A miniature rail has to be lifted off an instrument's deck and held straight. Datum: middle of the rail, on the deck; y along it, x forward.

The rail is 12 wide and 220 long, with nine M3 screws at 25 pitch, each reaching 6.5 mm below it. Its underside belongs 10 mm above the deck. The deck is 10 mm aluminium, which can take M4 threads and 4 mm dowels.

A carriage 45.4 long and 27 wide travels ±85 mm, with its underside 3 mm above the rail's. At each end it should meet a rubber buffer, 10 mm in diameter with an M4 x 8 stud, 2 to 4 mm after its normal travel.

Somebody may lean on the plate that the carriage bears: 100 N, 116 mm ahead of the rail. Spilled liquid can reach it. Yearly need: 500.

This bar's work is straightness, and resisting 100 N x 116 mm = 11.6 N m of tilt. It is milled from 6061, 24 wide, 10 high and 244 long, and left bare, since 6061 stands the odd spill.

Twice the rail's width gives the hold-down screws a 12 mm lever to the front edge. The tilt then pulls with 100 N x 104 mm / 12 mm = 870 N, shared by the M4 screws near the carriage.

A shoulder 2 mm high runs along the rear, and the carriage passes 1 mm above it. The rail is pushed against it while its screws are tightened, so no gauge is needed.

The four M4 screws are at ±37.5 and ±87.5, midway between rail screws. Their heads are sunk, because the rail covers them. Two 4 mm dowels at ±62.5 set the riser on the deck, one in a round hole and one in a slot, so their pitch may err.

Buffers screw in at ±115.5. Their near faces are at 110.5, and the carriage's end stops at 107.7: a gap of 2.8 mm.

The model, in CadQuery:

```python
"""Riser."""

import cadquery as cq

SIDES = (-1, 1)
CLEAR = {3: 3.4, 4: 4.5, 5: 5.5}
COUNTERBORE = {3: 6.5, 4: 8, 5: 10}
SLIP = 0.03
DOWEL_SLOT = 1  # a dowel that has only one direction left to fix lies in a slot, so much longer than wide
LEAD = 0.4  # lead-in at bores and shaft ends
RAIL_W = 12
RAIL_PITCH = 25
RAIL_HOLES = 9
RISER, RISER_LIP = (24, 244, 10), 2
RISER_BOLTS, RISER_DOWELS = (-87.5, -37.5, 37.5, 87.5), (-62.5, 62.5)
BUFFER_Y = 115.5


def row(count, pitch):
    return [(k - (count - 1) / 2) * pitch for k in range(count)]


def around(y):
    """Selects the edges of the dowel's hole or slot at y."""
    return cq.selectors.BoxSelector((-3, y - 4, -1), (3, y + 4, 1))


w, length, h = RISER
dowel = 4 + SLIP

# the rail is set against this shoulder
lip = cq.Workplane("XY", origin=(-w / 2, -length / 2, h)).box(
    (w - RAIL_W) / 2, length, RISER_LIP, centered=False
)

riser = (
    cq.Workplane("XY")
    .box(w, length, h, centered=(True, True, False))
    .union(lip)
    .copyWorkplane(cq.Workplane("XY", origin=(0, 0, h)))
    .pushPoints([(0, y) for y in row(RAIL_HOLES, RAIL_PITCH)])
    .hole(3)
    .pushPoints([(0, y) for y in RISER_BOLTS])
    .cboreHole(CLEAR[4], COUNTERBORE[4], 4.5)
    .pushPoints([(0, s * BUFFER_Y) for s in SIDES])
    .hole(4)
    # a hole and a slot for two dowels: they go in whatever their pitch errs
    .pushPoints([(0, RISER_DOWELS[0])])
    .hole(dowel)
    .pushPoints([(0, RISER_DOWELS[1])])
    .slot2D(DOWEL_SLOT + dowel, dowel, 90)
    .cutThruAll()
)

# the dowels' lead-in, from below
riser = (
    riser.faces("<Z")
    .edges(around(RISER_DOWELS[0]) + around(RISER_DOWELS[1]))
    .chamfer(LEAD)
)

result = riser
```
